This wall divides the bath chamber of a wet bench from the exhaust plenum behind it.

- Datum: the window's middle (x) and the floor (z).
- It fills x = -800 to 865 and z = 820 to 1,875. The deck's top is at 900, the ceiling's underside at 1,558.
- Two motor tunnels pass through at x = 0 and 500, centred at z = 1,315. Each is 208 x 238 mm outside with 30 mm corners.
- A tunnel and its load press down with up to 190 N, centred 180 mm in front of the wall; a second support is 230 mm behind.
- Air leaves through this wall along its whole width, more than half of it just above the baths and the rest under the ceiling.
- Acid vapour; mains equipment in the same cabinet.
- 20 a year.

The wall is 10 mm flame-retardant polypropylene, which stands acid vapour and welds to deck, ceiling and tunnels. It is one sheet of 1,665 x 1,055 mm, and the router cuts every opening and the outline in one set-up.

Air leaves by 10 mm slots. Twelve of them, 210 mm long, lie in three rows 34 to 96 mm above the deck, where vapour rises from the baths. Five more at z = 1,490 clear what gathers under the ceiling. The low slots have 24,900 mm² of 34,800 mm² in all, or 72 %.

The tunnel openings match the tunnels' outside, so each can be welded all round. The overhung load presses on the lower edge with 190 x 410 / 230 = 339 N. Over the 148 mm of straight edge that is 0.23 MPa, so the sheet needs no collar there.

The model, in build123d:

```python
"""Rear wall, drawn lying flat: x from the window's middle, y is the height above the floor, z runs through the sheet toward the chamber."""

from build123d import *

SHEET = 10
ROUTER_R = 5  # inside corners
RIGHT_X = 875
HEIGHT = 1885
WINDOW_X = 800
INNER_X = RIGHT_X - SHEET
ROOF_Z = HEIGHT - SHEET
STATIONS = (-500, 0, 500)
HEATED = STATIONS[1:]
VENT = (210, 10)
LOW_VENTS = [(x, z) for x in (-565, -245, 245, 685) for z in (934, 965, 996)]
HIGH_VENTS, HIGH_VENT_Z = ((-575, 210), (-255, 210), (25, 160), (315, 210), (645, 210)), 1490
TUBE = 40
TOP_RAIL_Z = 790
FRAME_TOP = TOP_RAIL_Z + TUBE / 2
AGITATOR_Z = 1355
FACE_TOP = 85
FACE_BOTTOM = -165
TUNNEL = (208, 238)
TUNNEL_R = 30
TUNNEL_Y = (FACE_TOP + FACE_BOTTOM) / 2
TUNNEL_Z = AGITATOR_Z + TUNNEL_Y
CUT = Mode.SUBTRACT


def span(u0, u1, v0, v1, radius=0, mode=Mode.ADD):
    """In a sketch: the rectangle between these edges."""
    with Locations(((u0 + u1) / 2, (v0 + v1) / 2)):
        if radius:
            RectangleRounded(abs(u1 - u0), abs(v1 - v0), radius, mode=mode)
        else:
            Rectangle(abs(u1 - u0), abs(v1 - v0), mode=mode)


def windows(size, points, radius=ROUTER_R):
    """In a sketch: openings with round corners."""
    with Locations(*points):
        RectangleRounded(*size, radius, mode=CUT)


def slots(length, width, points, angle=0, mode=CUT):
    """In a sketch: slots with round ends."""
    with Locations(*points):
        SlotOverall(length, width, rotation=angle, mode=mode)


with BuildPart() as part:
    with BuildSketch():
        span(-WINDOW_X, INNER_X, FRAME_TOP + SHEET, ROOF_Z)
        slots(*VENT, LOW_VENTS)
        for x, length in HIGH_VENTS:
            slots(length, VENT[1], [(x, HIGH_VENT_Z)])
        windows(TUNNEL, [(x, TUNNEL_Z) for x in HEATED], TUNNEL_R)
    extrude(amount=SHEET)

result = part.part
```
